- Holds the rear bush of a 25 mm rod that slides out of a shear's table by 300 mm and carries a sheet support. It also stops and brakes the rod.
- Datum: the rod's axis, and the rear end of its rear bush; distances run forward.
- The apron's flange lies 23 mm above the axis, from 13 mm forward.
- Bush: 28 mm outside, 20 mm long. The front bush sits 138 mm further forward, centre to centre, and both must line up.
- Stop: an M6 x 16 screw at 28 mm enters a groove in the rod's left side, whose floor is 8 mm from the axis.
- Brake, from the right: a pad 8 x 10 mm, a spring 20.6 mm long as fitted, and an M10 x 12 screw.
- Worst load: a 47 kg sheet over one rod, 460 N x 337 / 138 = 1.1 kN upward on the rear bush.
- 120 a year.

Bush, stop and brake all act on the same short piece of rod, so one block of S235 flat bar holds them: 80 x 60 x 48 mm, sawn, and welded under the apron's flange.

- **Hung from the flange:** a loaded support kicks the rod's rear end up. That 1.1 kN presses the block against the flange and hardly pulls on the weld.
- **Off-centre, 25 mm to the left and 55 mm to the right:** on the left, 11 mm of thread carry the stop screw, whose tip stays 1 mm off the groove's floor. On the right, half the rod, pad, spring and brake screw add up to 12.4 + 10 + 20.6 + 12 = 55 mm, so the screw's head seats on the block's side.
- **Along the rod:** bush, stop and brake follow each other, so neither cross hole cuts into the bush.
- **28 mm bore right through:** it is bored after welding, in one line with the front bush's seat, since the rod would jam in two bores out of line.

CAD program (CadQuery, mm):

```python
"""Rod guide. From its rear face. It takes the rod's rear bush, its stop screw, and the brake that holds the support where it is left"""

import cadquery as cq

CORE = {4: 3.3, 6: 5, 8: 6.8, 10: 8.5, 12: 10.2, 16: 14}  # ISO 2306 tap drills
TOP_T = 10
APRON_T = 8
PULL_ROD_Z = -41
PULL_GUIDE_T = 60
PULL_BUSH = (28, 20)
PULL_STOP_Y = -28
BRAKE_Y = -45
PULL_GUIDE_X = (-25, 55)
BRAKE_SCREW_L = 12

UNDER_APRON = -TOP_T - APRON_T

guide = (
    cq.Workplane("XY", origin=(PULL_GUIDE_X[0], -PULL_GUIDE_T, -25))
    .box(
        PULL_GUIDE_X[1] - PULL_GUIDE_X[0],
        PULL_GUIDE_T,
        UNDER_APRON - PULL_ROD_Z + 25,
        centered=False,
    )
)

# Rod bush
guide = guide.cut(cq.Workplane("XZ").circle(PULL_BUSH[0] / 2).extrude(PULL_GUIDE_T))

# Stop screw
guide = guide.cut(
    cq.Workplane("YZ", origin=(0, PULL_STOP_Y, 0)).circle(6 / 2).extrude(PULL_GUIDE_X[0])
)

# Brake: plain bore for pad and spring; its outer 14 mm are the screw's M10 thread, drawn at full diameter
brake = cq.Workplane("YZ", origin=(PULL_GUIDE_X[1], BRAKE_Y, 0))
guide = guide.cut(brake.circle(CORE[10] / 2).extrude(-PULL_GUIDE_X[1]))
guide = guide.cut(brake.circle(10 / 2).extrude(-(BRAKE_SCREW_L + 2)))

result = guide
```
